At a robot's wrist, a pin enters from the far side through a fork and a pair of taper roller bearings. This part closes the near side, supports the pin's end and sets the bearings.
- Datum: the outer face of the near bearing's inner ring, 30 mm bore; distances run outward.
- A lip seal for a 40 mm shaft lies within the first 7 mm.
- The fork's near cheek has a 40 mm bore from 10 to 51 mm. Its boss is 87 mm across.
- The pin's 30 mm journal ends at 33 mm. It has an M10 thread, 24 mm deep.
- A shim pack of 28 mm diameter, nominally 1 mm, lies on the pin's end and sets the preload. It must be changeable from outside.
- Radial load on this side: 5 kN.
- Dust outside, 300 a year.

One turned piece of C45 can do all three jobs, because seal, cheek and journal share an axis.

Its hub is 39.97 mm in diameter and 51.5 mm long. It slides through the cheek's bore, runs in the seal and presses on the bearing's inner ring. A socket of 30.05 mm, 34 mm deep, takes the pin's end with the shim pack at its floor. The load passes from journal to hub to cheek through a 5 mm wall. The cheek backs the journal only from 10 to 33 mm. Over 30 x 23 mm, 5 kN is about 7 MPa, which is little for steel.

An M10 x 45 countersunk screw pulls the cap toward the pin until the pack is tight, so the pack alone sets how far the ring moves. For this the outer flange must not touch. It stands 0.5 mm off the boss and, at 86 mm across and 6 mm thick, in service only covers it.

Behind the socket 23.5 mm of steel remain for the countersink, and the screw has about 20 mm of thread in the pin.

To change the pack, the cap must come out, and with a plain flange there would be nothing to draw it by: 41 mm of its hub sit in the cheek's bore with 0.03 mm of play, and the flange leaves a tool only 0.5 mm. So the flange has two M6 jacking threads right through, opposite each other on a 64 mm circle. Once the M10 screw is out, two M6 x 30 screws push off the boss and bring the cap out by 23.5 mm; from there it is pulled by its flange. They are taken out before the cap goes back.

The model, in build123d:

```python
"""Wrist cap. z = 0 is its outer face and +z points outward; the brief's datum, the bearing's inner ring, lies at z = -57.5."""

import math
from typing import NamedTuple
from build123d import *

STOCK = 3
LEAD, SEAL_LEAD = 1, 1.5  # lead-in chamfers: of bores and spigots, and of the steps that a seal enters
PILOT_PLAY = 0.03
RUN_PLAY = 0.05
PITCH = {3: 0.5, 4: 0.7, 5: 0.8, 6: 1, 8: 1.25, 10: 1.5, 12: 1.75, 16: 2}
CLEAR = {3: 3.4, 4: 4.5, 5: 5.5, 6: 6.6, 8: 9, 10: 11, 12: 13.5, 16: 17.5, 20: 22}
HANGING = (Align.CENTER, Align.CENTER, Align.MAX)


def section(*corners):
    """Half of a round piece, (radius, z) or (radius, z, chamfer), to be revolved about Z."""
    with BuildSketch(Plane.XZ) as sketch:
        Polygon(*chamfered(corners), align=None)
    return sketch.sketch


def chamfered(corners):
    points = []
    for k, corner in enumerate(corners):
        if len(corner) == 2:
            points.append(corner)
            continue
        for other in (corners[k - 1], corners[(k + 1) % len(corners)]):
            share = corner[2] / math.dist(corner[:2], other[:2])
            points.append((corner[0] + (other[0] - corner[0]) * share, corner[1] + (other[1] - corner[1]) * share))
    return points


def top(z, x=0, y=0):
    return Plane((x, y, z), (1, 0, 0), (0, 0, 1))


def under(z, x=0, y=0):
    return Plane((x, y, z), (1, 0, 0), (0, 0, -1))


def flipped(spots):
    """The same spots, seen from the other side of the piece."""
    return [(u, -v) for u, v in spots]


class Flat(NamedTuple):
    """A milled face: round (size a diameter) or oblong (size a pair); stock stands above it."""
    name: str
    face: Plane
    size: float | tuple
    stock: float = STOCK
    spots: list = [(0, 0)]
    corner: float = 12


class Bore(NamedTuple):
    """A stepped bore, (diameter, depth) from the mouth inward; grooves are (diameter, depth of the middle, width)."""
    name: str
    face: Plane
    steps: list
    spots: list = [(0, 0)]
    grooves: list = []
    lead: float = LEAD
    back: float = 0  # lead-in at the far end
    sealing: tuple = ()  # the further steps that a seal enters

    @property
    def wall(self):
        """(radius, depth) from the mouth inward."""
        corners, above = [], 0
        for k, (d, depth) in enumerate(self.steps):
            lead = SEAL_LEAD * (k in self.sealing) if k else self.lead
            corners += [(d / 2 + lead, above), (d / 2, above + lead), (d / 2, depth)]
            above = depth
        return list(dict.fromkeys(corners))

    @property
    def mouths(self):
        """Each step that has a lead-in, as a bore of its own."""
        return [self, *[Bore(self.name + ", sealing step", self.face.offset(-self.steps[k - 1][1]), self.steps[k:], self.spots, lead=SEAL_LEAD) for k in self.sealing]]

    @property
    def from_behind(self):
        """The far end's lead-in, as a bore of its own."""
        d, depth = self.steps[-1]
        return Bore(self.name, Plane(self.face.offset(-depth).origin, self.face.x_dir, -self.face.z_dir), [(d, self.back + 5)], flipped(self.spots), lead=self.back)


class Holes(NamedTuple):
    """Drilled holes. kind: "drill", "tap" or "ream"; seat: counterbore (diameter, depth); sink: countersink diameter."""
    name: str
    face: Plane
    spots: list
    d: float
    depth: float
    kind: str = "drill"
    through: bool = False
    seat: tuple = (0, 0)
    sink: float = 0
    pitch: float = 0

    @property
    def lead(self):
        return self.pitch or PITCH[self.d]

    @property
    def core(self):
        return round(self.d - self.lead + 0.01, 1)

    @property
    def drilled(self):
        return self.depth + (3 * self.lead if self.kind == "tap" and not self.through else 0)

    def places(self, lift=0):
        """Where the screws' heads bear."""
        return [self.face.location * Pos(u, v, lift - self.seat[1]) for u, v in self.spots]


def cutters(*features):
    """The metal that milled faces, bores and holes take away."""
    for f in features:
        with BuildPart() as cutter:
            if isinstance(f, Flat):
                with BuildSketch():
                    RectangleRounded(*f.size, f.corner) if isinstance(f.size, tuple) else Circle(f.size / 2)
                extrude(amount=f.stock + 1)
            elif isinstance(f, Bore):
                *wall, (r, depth) = f.wall
                revolve(section(*dict.fromkeys([(0, 0), *[(x, -z) for x, z in wall], (r, f.back - depth), (r + f.back, -depth), (0, -depth)])), Axis.Z)
                for d, middle, width in f.grooves:
                    with Locations((0, 0, -middle)):
                        Cylinder(d / 2, width)
            else:
                Cylinder(f.d / 2, f.depth, align=HANGING)
                if f.drilled > f.depth:
                    Cylinder(f.core / 2, f.drilled, align=HANGING)
                if f.seat[0]:
                    Cylinder(f.seat[0] / 2, f.seat[1], align=HANGING)
                if f.sink:
                    Cone(f.d / 2, f.sink / 2, (f.sink - f.d) / 2, align=HANGING)
        yield from (f.face.location * Pos(u, v) * cutter.part for u, v in f.spots)


def machine(*features):
    """Cuts the features, one after the other, out of the piece that is being built."""
    for feature in features:
        add(list(cutters(feature)), mode=Mode.SUBTRACT)


BEARING_BORE = 30
BEARING_OD = 55
PIVOT_SEAL, SEAL_ROOM = (40, BEARING_OD, 6), 7
PIN_D = PIVOT_SEAL[0]
CAP_D = 86
CAP = 6
CAP_SCREW = 10
SINK_M10 = 22.4
FORE_HALF = 38
WRIST_CAP_SEAT = 82
WRIST_CAP_BORE_DEPTH = 34
PIN_FIT = PIN_D - PILOT_PLAY
WRIST_CAP_HUB = WRIST_CAP_SEAT + 0.5 - FORE_HALF + SEAL_ROOM
WRIST_CAP_PROFILE = [(0, 0), (CAP_D / 2, 0, 1), (CAP_D / 2, -CAP), (PIN_FIT / 2, -CAP), (PIN_FIT / 2, -CAP - WRIST_CAP_HUB, 1), (0, -CAP - WRIST_CAP_HUB)]
CAP_BOLT = Holes("cap screw", top(0), [(0, 0)], CLEAR[CAP_SCREW], CAP + WRIST_CAP_HUB, through=True, sink=SINK_M10)
WRIST_CAP_SOCKET = Bore("pin's end", under(-CAP - WRIST_CAP_HUB), [(BEARING_BORE + RUN_PLAY, WRIST_CAP_BORE_DEPTH)], lead=0.5)
WRIST_CAP_JACK_TAPS = Holes("jacking holes", top(0), [(-32, 0), (32, 0)], 6, CAP, "tap", True)  # their screws push off the boss

with BuildPart() as cap:
    revolve(section(*WRIST_CAP_PROFILE), Axis.Z)
    machine(WRIST_CAP_SOCKET, CAP_BOLT, WRIST_CAP_JACK_TAPS)

result = cap.part
```
